The upright of a magnetic measuring stand carries a sliding clamp, which holds an arm with a dial indicator. Heights count from the top face of the base.

- The base has an M8 hole 9 mm deep. It opens into a bore where a magnet turns, so nothing may enter that bore.
- An M8 lock nut, 6.8 mm high, lies on the base.
- The clamp has a 12 mm bore, is 16 mm high, and goes on from above. It must grip fully with its centre at 135 mm, and slide and turn freely when loose.
- Nothing may stand higher than 205 mm.
- Worst load: 3.5 N m of bending at the base, from 10 N on the indicator and the weights.
- The indicator reads to 0.01 mm, so bending matters.
- Hands, oil and coolant mist touch it daily. We need 10,000 a year.

Stiffness and a smooth sliding surface decide this part. It is C45 bright bar, turned at both ends, ground centreless and chromed against coolant.

The shaft is 11.95 mm, which leaves 0.05 mm in the clamp. 1 N at the top bends it by about 0.0075 mm.

It ends at 175 mm. The last 2.5 mm taper so that the clamp starts easily, and full grip remains up to a clamp centre of 164.5 mm.

The M8 stud reaches 8 mm into the base and stops 1 mm short of the magnet's bore. A shoulder at 6.8 mm presses on the nut. Below it, a 6.4 mm relief lets the thread run out inside the nut. If the nut gave no support, 3.5 N m would put 3,500 / 25.7 = 136 MPa on that neck, which C45 carries.

The part in CadQuery (millimetres):

```python
"""Post."""

import cadquery as cq

PLAY = 0.05  # clearance of sliding and clamped seats
POST_D, POST_H, POST_THREAD, POST_STUD, NUT_H = 12, 175, 8, 8, 6.8  # M8 x 1.25; the stud ends 1 short of the rotor's bore
END_TAPER, END_LAND = 0.4, 2.5
POST = [(3.2, -POST_STUD), (POST_THREAD / 2, 0.8 - POST_STUD), (POST_THREAD / 2, NUT_H - 2), (3.2, NUT_H - 2), (3.2, NUT_H), ((POST_D - PLAY) / 2, NUT_H),
        ((POST_D - PLAY) / 2, POST_H - END_LAND), (POST_D / 2 - END_TAPER, POST_H)]

result = (
    cq.Workplane("XZ")
    .polyline([(0, -POST_STUD), *POST, (0, POST_H)])
    .close()
    .revolve(360, (0, 0, 0), (0, 1, 0))
)
```
